A bundle of robot cables, 45 mm across, rises through the middle of a greased gear unit and must stay dry. Design the tube that guides it.

Measure upward from the underside of the unit's fixed carrier. The carrier has a 62 mm bore from 0 to 40 mm, and the tube is held there. From 41 to 177 mm a gear with a 66 mm bore spins round the tube at about 1,100 rpm. A 60 x 80 x 8 lip seal sits from 181 to 189 mm, its lip near 183; it turns with the robot's upper body, up to 185°/s and ±170°. A foam plug begins at 194 mm.

The tube goes in from below, and the seal is lowered over it afterwards, unseen. Cables bend into the lower end and twist as the robot turns. 800 a year.

Between a 45 mm bundle and a 60 mm seal there is room for a 52 mm bore and a 4 mm wall. That leaves the cables 3.5 mm all round, and the spinning gear 3 mm.

The tube is turned from drawn C45. Only its foot is a press fit: 62.06 mm over 40 mm of length, against a 68 mm flange that sets the height. The 60 mm body passes the carrier's bore with 1 mm a side, so the seal's running surface is not scraped on the way in. That surface is hardened and ground.

The top ends at 192 mm, short of the foam. Its outside narrows by 2 mm a side over 6 mm, which opens the seal's lip as it comes down blind. The lower mouth widens to 58 mm over 8 mm, to ease the twisting cables round the bend. A plain cone would be sharp at both ends: it would meet the bore at a turn of 21° and the end face at one of 69°, and the cables could rub on either edge. So both edges are rounded to a 3 mm radius, which carries the mouth out to 62 mm at the end face.

The model, in FreeCAD:

```python
"""Cable tube, foot down. Levels are heights above the robot's floor: the carrier's underside, the brief's zero, lies at TUBE_FOOT = 119."""

import FreeCAD as App
import Part
from FreeCAD import Vector

EDGE = 0.5  # lead-in on turned ends, and the break on cut edges that a hand meets
DRIVEN = 0.03
SEAL_LEAD = (2, 6)

TUBE_D = 60
TUBE_SEAT = 62
TUBE_BORE = 52
TUBE_FOOT = 119
TUBE_SEAT_TOP = 159
TUBE_TOP = 311
MOUTH_ROUND = 3  # at both ends of the lower mouth's cone, where the cables bend and twist


def spun(points):
    """Revolves a half section (radius, level) about the z axis."""
    corners = [Vector(r, 0, z) for r, z in points]
    section = Part.Face(Part.makePolygon(corners + corners[:1]))
    return section.revolve(Vector(0, 0, 0), Vector(0, 0, 1), 360)


bottom = TUBE_FOOT - 6
flange_r = 68 / 2
seat_r = TUBE_SEAT / 2 + DRIVEN
tube_r = TUBE_D / 2
bore_r = TUBE_BORE / 2

tube = spun([
    # outside, upwards
    (flange_r - EDGE, bottom),
    (flange_r, bottom + EDGE),
    (flange_r, TUBE_FOOT - EDGE),
    (flange_r - EDGE, TUBE_FOOT),
    (seat_r, TUBE_FOOT),
    (seat_r, TUBE_SEAT_TOP - EDGE),
    (seat_r - EDGE, TUBE_SEAT_TOP),
    (tube_r, TUBE_SEAT_TOP),
    (tube_r, TUBE_TOP - SEAL_LEAD[1]),
    (tube_r - SEAL_LEAD[0], TUBE_TOP),
    # inside, downwards
    (bore_r + 1, TUBE_TOP),
    (bore_r, TUBE_TOP - 4),
    (bore_r, bottom + 8),
    (bore_r + 3, bottom),
])

mouth = [e for e in tube.Edges
         if isinstance(e.Curve, Part.Circle)
         and e.Curve.Radius < tube_r - 0.01
         and e.Curve.Center.z < TUBE_SEAT_TOP - 0.01]
result = tube.makeFillet(MOUTH_ROUND, mouth)
Part.show(result)
```
